A pair of lever plates in a tilting linkage needs a common hub. The plates are 12 mm thick with their inner faces 74 mm apart, and the hub is welded into both. The lever turns on a fixed Ø35 pin between two cheeks that stand 100 mm apart.

The pin runs in two flanged bushes, one from each end: 35 mm bore, 39 mm outside, 26 mm long overall, with a flange of Ø47 × 2 mm that also takes side thrust against the cheek. The pin's load reaches 50 kN when the machine holds a 600 kg pane at the end of the tilt. The movement is slow, up to 130°, outdoors.

Every machine has two of these levers, so plan for 300 hubs a year.

Length comes first. The cheeks leave 100 mm and the two flanges take 4, so a 95 mm hub leaves 0.5 mm of play at each side. Its ends then lie 1.5 mm inside the plates' outer faces, and the weld can sit in that recess without reaching the cheeks.

The hub is turned from S355 tube. An outside of 55 mm gives the Ø47 flange a full seat and leaves 8 mm of wall round the bushes. The bushes sit at the ends, directly inside the plates, so the 50 kN passes almost straight from pin to plate and hardly bends the hub. Their pressure is 50,000 / (2 × 35 × 26) = 27 N/mm².

The 39 mm bore runs straight through and is reamed after welding, since the heat of two ring welds would otherwise pinch the bushes. Chamfers of 1 mm lead them in.

CAD program (FreeCAD, mm):

```python
"""Lever boss."""

import FreeCAD as App
import Part
from FreeCAD import Vector


BUSH_WALL = 2
BOSS_SHORT = 5
INNER_W = 100
BOSS_D = 55
WRIST_PIN_D = 35
LEVER_BOSS = (BOSS_D, WRIST_PIN_D + 2 * BUSH_WALL, INNER_W - BOSS_SHORT)
LEAD_IN = 1


def ring(outside, bore, long, edge=LEAD_IN):
    """A round piece with a through bore and a lead-in on every rim."""
    body = Part.makeCylinder(outside / 2, long).cut(Part.makeCylinder(bore / 2, long))
    rims = [e for e in body.Edges if isinstance(e.Curve, Part.Circle)]
    return body.makeChamfer(edge, rims)


size = LEVER_BOSS

boss = ring(*size)

result = boss
Part.show(result)
```
